The domed base of a toy robot closes from behind with this shell. Datum: the floor under the neck; y back, z up, mm.

- Front half: meets at y 1.2. Outline there 47.6 wide, from z 4.6 to a flat top at z 20.5, with shoulders of radius 14.5 that start upright at z 7.9 and are cut off by the top at x ±16.5. On each side a wheel arch, 14.4 across and out to x ±24.3, surrounds a dummy wheel 12.2 across at z 9.2, out to x ±26.4. The oval runs back to y 26.2.
- The front half's bosses, 3.4 across at x ±17.8, z 11.4, reach 0.8 past the seam and take 1.7 × 6 screws (head 3.2) from behind.
- Torso: rests on the top; its waist, 17 × 11 about y 0, passes through to a flange 20 × 14 with its top at z 19.0.
- Floor unit to be held up and down: side strips z 6.1 to 7.2, out to x ±22.3, back to y 12.7; tail edge y 24.2, top z 6.1.
- 136 N from above, falls from 0.93 m.
- 200,000 yearly.

A visible shell that takes knocks, in this number, is moulded ABS with 1.3 mm walls. It leaves the mould backward, and everything inside follows that direction: rails, screw tubes and the half-opening for the waist. So the tool needs no slides.

The top closes over the waist's flange, with 0.2 mm between them, and traps the torso without a screw of its own. Load from the torso goes down the dome to the floor unit. Rails above and below hold its side strips, and a ledge reaches 1.8 mm over its tail. The ledge has a 0.3 mm lead-in, because the shell slides on from behind.

Each screw runs in a 5.4 mm tube. The front boss enters it by 0.8 mm and lines up the seam. The head seats 1.9 mm behind the seam, which leaves 4.9 mm of screw in the boss.

The half dummy wheels are part of the shell. The gate sits under the left one, where its scar faces the floor.

The model, in CadQuery:

```python
"""Base rear."""

from math import radians, tan
import cadquery as cq

BOTH = (1, -1)
wall, rib = 1.2, 1.1
core_draft = 0.6  # bosses, pockets and rails
shut_draft = 3  # openings in which steel shuts on steel
play, lead_in = 0.1, 0.3
fit = 0.2  # clearance across a seat, twice what a moulding strays
far = 30  # past every wall
clearance_d = 1.9
counterbore_d = 3.5
boss_d, tube_d = 3.4, 5.4
boss_entry = 0.8  # each front boss enters its rear tube so far, and locates the shells
screw_seat = boss_entry + rib
torso_edge = 2.4
seat_row = (22.9, 18.6, 12.5)
torso_bottom = seat_row[0] - torso_edge
waist_spigot = (17, 11)
base_y, base_width, base_length, base_wall = 1.2, 47.6, 50, 1.3
corner_x, corner_y, corner_r = 6.2, 7.9, 16.1
skirt_z, dome_z, dome_r = 4.6, 7.9, 14.5
groove_z, groove_width, groove_depth = 14.3, 0.45, 0.3
arch_r, arch_face, arch_edge, arch_draft = 7.2, 24.3, 0.4, 4
hub_z, hub_d, hub_face, hub_edge, hub_crown, cap_d, cap_height = 9.2, 12.2, 26.1, 1.9, 0.5, 3.6, 0.25
base_screws = [(hand * 17.8, 11.4) for hand in BOTH]
rail_x, rail, upper_rail_start = 19.8, 1, 7
ledge_y = 22.4  # its inner edge; it bears on the chassis
pan_z = 4.6
pan = 1.5
pan_top = pan_z + pan


def slope(angle):
    return tan(radians(angle))


def post(x, z, d, start, end, taper=core_draft):
    """A round post or hole along Y, d across at start and narrower toward end."""
    length = abs(end - start)
    cone = cq.Solid.makeCone(
        d / 2, d / 2 - length * slope(taper), length, cq.Vector(x, start, z), cq.Vector(0, end - start, 0)
    )
    return cq.Workplane(obj=cone)


def block(x, z, width, height, start, end, taper=core_draft):
    """A rectangular block or pocket along Y, width by height at start and narrower toward end."""
    if taper < 0:
        grow = abs(end - start) * slope(-taper)
        return block(x, z, width + 2 * grow, height + 2 * grow, end, start, -taper)
    plane = cq.Plane(origin=(x, start, z), xDir=(1, 0, 0), normal=(0, end - start, 0))
    return cq.Workplane(plane).rect(width, height).extrude(abs(end - start), taper=taper)


def tube(x, z, seam=0):
    """A rear shell's screw tube, before it is cut off at the wall."""
    return post(x, z, tube_d, seam, seam + far, -core_draft)


def counterbore(x, z, seam=0):
    """The way of a screw from behind, down to its seat."""
    return post(x, z, counterbore_d, seam + screw_seat, seam + far, -core_draft)


def tube_bore(x, z, seam=0):
    """Counterbore, clearance hole and the socket for the front boss."""
    socket = post(x, z, boss_d + play, seam + boss_entry, seam, -2 * shut_draft)
    clearance = post(x, z, clearance_d, seam + screw_seat, seam, -core_draft)
    return counterbore(x, z, seam).union(clearance).union(socket)


def base_plan(z, inset=0):
    """The oval, as flank, corner and nose arcs that run into each other."""
    a, b = base_width / 2, base_length / 2
    flank_r = ((a - corner_x) ** 2 + corner_y**2 - corner_r**2) / (2 * (a - corner_x - corner_r))
    nose_r = ((b - corner_y) ** 2 + corner_x**2 - corner_r**2) / (2 * (b - corner_y - corner_r))
    corner = cq.Vector(corner_x, corner_y)
    to_p = (corner - cq.Vector(a - flank_r, 0)).normalized()
    to_q = (corner - cq.Vector(0, b - nose_r)).normalized()
    p, m, q = (corner + d * (corner_r - inset) for d in (to_p, (to_p + to_q).normalized(), to_q))
    return (
        cq.Workplane("XY", origin=(0, base_y, z))
        .moveTo(p.x, -p.y)
        .threePointArc((a - inset, 0), (p.x, p.y))
        .threePointArc((m.x, m.y), (q.x, q.y))
        .threePointArc((0, b - inset), (-q.x, q.y))
        .threePointArc((-m.x, m.y), (-p.x, p.y))
        .threePointArc((inset - a, 0), (-p.x, -p.y))
        .threePointArc((-m.x, -m.y), (-q.x, -q.y))
        .threePointArc((0, inset - b), (q.x, -q.y))
        .threePointArc((m.x, -m.y), (p.x, -p.y))
        .close()
    )


def beyond(z, up):
    """All above (up = 1) or below (up = -1) a plane that is z high at the base's seam, and slopes away from it for draft."""
    plane = cq.Plane(origin=(0, base_y, z), xDir=(1, 0, 0), normal=(0, slope(core_draft), up))
    return cq.Workplane(plane).rect(5 * far, 5 * far).extrude(far)


def dome(inset=0):
    """The dome over its skirt, which still runs on below the floor."""
    return (
        base_plan(-far / 2, inset)
        .extrude(far / 2 + dome_z + dome_r - inset)
        .edges(">Z")
        .fillet(dome_r - inset)
        .cut(beyond(torso_bottom - inset, 1))
    )


def arches(inset=0):
    """Half of both wheel arches, as one bar through the base."""
    r = arch_r - inset
    bar = (
        cq.Workplane("YZ", origin=(0, base_y, hub_z))
        .moveTo(0, -far / 2)
        .lineTo(r, -far / 2)
        .lineTo(r, 0)
        .threePointArc((r * 0.5**0.5, r * 0.5**0.5), (0, r))
        .close()
        .extrude(far, both=True)
        .intersect(block(0, 0, 2 * (arch_face - inset), 2 * far, base_y, base_y + 2 * arch_r, arch_draft))
    )
    if not inset:
        rims = bar.edges().filter(lambda e: abs(e.Center().x) > rail_x and e.Center().y - base_y > 0.55 * r)
        bar = rims.fillet(arch_edge)
    return bar


def hub(hand):
    """A dummy wheel with its cap."""
    back, top = arch_face - base_wall - 2 * lead_in, hub_face + cap_height
    section = (
        cq.Sketch()
        .polygon(
            [
                (back, 0),
                (top, 0),
                (top - play / 2, cap_d / 2 - play),
                (hub_face, cap_d / 2),
                (hub_face - hub_crown, hub_d / 2),
                (back, hub_d / 2),
                (back, 0),
            ]
        )
        .vertices(">XY")
        .fillet(hub_edge)
    )
    plane = cq.Plane(origin=(0, base_y, hub_z), xDir=(hand, 0, 0), normal=(0, -hand, 0))
    return cq.Workplane(plane).placeSketch(section).revolve(360, (0, 0, 0), (1, 0, 0))


def trim():
    """The groove round the dome."""
    return block(0, groove_z, 2 * far, groove_width, base_y, far, 0).cut(dome(groove_depth))


def base_room(inset=base_wall):
    return dome(inset).union(arches(inset))


def waist_hole():
    """The opening for the rear half of the waist's spigot."""
    width, depth = waist_spigot
    return block(0, torso_bottom, width + fit, 4 * wall, 0, (depth + fit) / 2, shut_draft)


def ledge():
    """A shelf over the edge of the chassis, with a lead-in."""
    return (
        block(0, pan_top + play / 2 + wall / 2, 2 * far, wall, ledge_y, far, -core_draft)
        .faces("<Y")
        .edges("<Z")
        .chamfer(lead_in)
    )


def base_half():
    """Dome, arches, hubs, the seat of the waist, and the rails and ledge that hold the chassis."""
    rail_width = arch_face - rail_x
    rails = ((pan_top - lead_in - rail / 2, 0), (pan_top + rib + play / 2 + rail / 2, upper_rail_start))
    shell = dome().cut(trim()).union(arches()).cut(beyond(skirt_z, -1))
    for hand in BOTH:
        shell = shell.union(hub(hand))
    shell = shell.intersect(block(0, far, 5 * far, 5 * far, base_y, base_y + far, 0))
    shell = shell.cut(base_room()).cut(waist_hole())
    room = base_room(base_wall / 2)
    for z, start in rails:
        for hand in BOTH:
            bar = block(hand * (rail_x + rail_width / 2), z, rail_width, rail, base_y + start, far, -core_draft)
            shell = shell.union(bar.intersect(room))
    return shell.union(ledge().intersect(room))


def make_base_rear():
    shell = base_half()
    tube_room = dome(base_wall / 2)
    for x, z in base_screws:
        shell = shell.union(tube(x, z, base_y).intersect(tube_room)).cut(tube_bore(x, z, base_y))
    return shell


result = make_base_rear()
```
